A crawler's lamp must come off a post on site, with one tool, and reconnect its wires as it goes back. This part joins the two. Datum: post axis and z = 0, x towards the lamp.

- Post: 20 mm diameter, top at z = 6.5 with an O-ring in its end. A boss round it reaches z = −0.2. On its left side, y positive, is a conical dimple at z = 3.1.
- A 2 mm pin at x = −13.8 rises to z = 4.5.
- Contact insert: 12 mm diameter, 5 mm long, 2 mm lug at 5.5 mm radius towards −x; its face at z = 6.8, from which 3 mm contact pins reach down into sockets level with the post's top.
- Lamp: flat back at x = 14, M3 threads 4.9 mm deep at y = ±13, z = 11; wires enter at z = 13.5.
- Lamp mass up to 0.3 kg; a knock adds 5 N.
- Water at 10 m. 150 a year.

I mill one aluminium block, 34 × 34 × 18.5 mm, and anodise it black. The loads are a few newtons, so the bores set the size.

From below, a 20 mm bore 6.5 mm deep slides over the post. Its floor lands on the post's sealed end, and because the boss ends 0.2 mm lower, nothing else touches and the seal is always squeezed. One M3 set screw from the left stands at z = 3.3, 0.2 mm above the dimple. Its cone point therefore draws the bracket down as it tightens. A 2.2 mm hole over the pin fixes the direction before the contacts meet.

The insert sits in a 12 mm pocket above. A 10.5 mm chamber over it meets a 4 mm hole to the lamp, with an O-ring groove round its mouth. Two M3 screws run through from the rear, sunk 8 mm, so that 30 mm screws reach 4 mm into the lamp.

The part in OpenSCAD (millimetres):

```openscad
/* Lamp bracket. Its origin lies on its underside, on the post's axis. */

$fn = 96;
eps = 0.01;

CLEAR = 3.2;  // M3
CAP_HEAD = 5.5;  // ISO 4762: M3 head
GROOVE = [1.4, 0.75];  // face seal by 1 mm cord: width, depth
LEAD = 0.4;  // lead-in chamfers
INSERT_D = 12;
KEY_PIN = [2, 10];
INSERT_L = 5;
INSERT_GAP = 0.3;
WIRE_WAY = 10.5;
KEYWAY_R = 5.5;
KEYWAY_D = 2;
FOOT_FROM = -20;
FOOT_W = 34;
FOOT_BOSS = 5.5;
FOOT_SPIGOT = 12;
FOOT_SPIGOT_D = 20;
FOOT_PIN = 13.8;
BRACKET_SEAT = FOOT_SPIGOT + INSERT_GAP + INSERT_L;
SET_SCREW_Z = 3.3;
BRACKET_TO = 14;
LAMP_BRACKET_H = 18.5;
LAMP_WIRE_Z = 14;
LAMP_Z = 5;  // the lamp's lower edge; like FOOT_BOSS, FOOT_SPIGOT and BRACKET_SEAT, it counts from 5.5 below the origin
LAMP_SCREW_Y = 13;
LAMP_SCREW_Z = 11.5;

top = LAMP_BRACKET_H;
deep = FOOT_SPIGOT - FOOT_BOSS;
shoulder = BRACKET_SEAT - FOOT_BOSS;
corner_r = 4;

// The cutters have their mouth at z = 0 and run inward along +z.

module drill(d, depth) {
    translate([0, 0, -eps])
        cylinder(d = d, h = depth + eps);
}

// A fitting bore with its lead-in.
module seat(d, depth) {
    drill(d, depth);
    translate([0, 0, -eps])
        cylinder(d1 = d + 2 * (LEAD + eps), d2 = d, h = LEAD + eps);
}

module counterbore(sunk, depth) {
    wide = ceil(2 * CAP_HEAD + 0.7) / 2;
    drill(wide, sunk);
    drill(CLEAR, depth + eps);
}

// The groove of a face seal, a land away from the opening.
module seal_groove(opening_d, land = 1) {
    translate([0, 0, -eps])
        linear_extrude(GROOVE[1] + eps)
            difference() {
                circle(r = opening_d / 2 + land + GROOVE[0]);
                circle(r = opening_d / 2 + land);
            }
}

module body() {
    rotate([90, 0, 0])
        linear_extrude(FOOT_W, center = true)
            hull() {
                translate([FOOT_FROM, 0])
                    square([BRACKET_TO - FOOT_FROM, top - corner_r]);
                translate([FOOT_FROM + corner_r, 0])
                    square([BRACKET_TO - FOOT_FROM - corner_r, top]);
                translate([FOOT_FROM + corner_r, top - corner_r])
                    circle(r = corner_r);
            }
}

difference() {
    body();

    seat(FOOT_SPIGOT_D, deep);
    drill(INSERT_D, shoulder);
    drill(WIRE_WAY, top - 1.5);

    // For the lug of a contact insert.
    translate([-KEYWAY_R, 0, 0])
        drill(KEYWAY_D, shoulder);

    translate([-FOOT_PIN, 0, 0])
        drill(KEY_PIN[0] + 0.2, KEY_PIN[1] - FOOT_BOSS + 0.5);

    // M3 for the set screw
    translate([0, FOOT_W / 2, SET_SCREW_Z])
        rotate([90, 0, 0])
            drill(3, FOOT_W / 2);

    // front
    translate([BRACKET_TO, 0, LAMP_Z + LAMP_WIRE_Z - FOOT_BOSS])
        rotate([0, -90, 0]) {
            drill(4, BRACKET_TO);
            seal_groove(4, 0.8);
        }

    for (s = [-1, 1])
        translate([FOOT_FROM, s * LAMP_SCREW_Y, LAMP_Z + LAMP_SCREW_Z - FOOT_BOSS])
            rotate([0, 90, 0])
                counterbore(8, BRACKET_TO - FOOT_FROM);
}
```
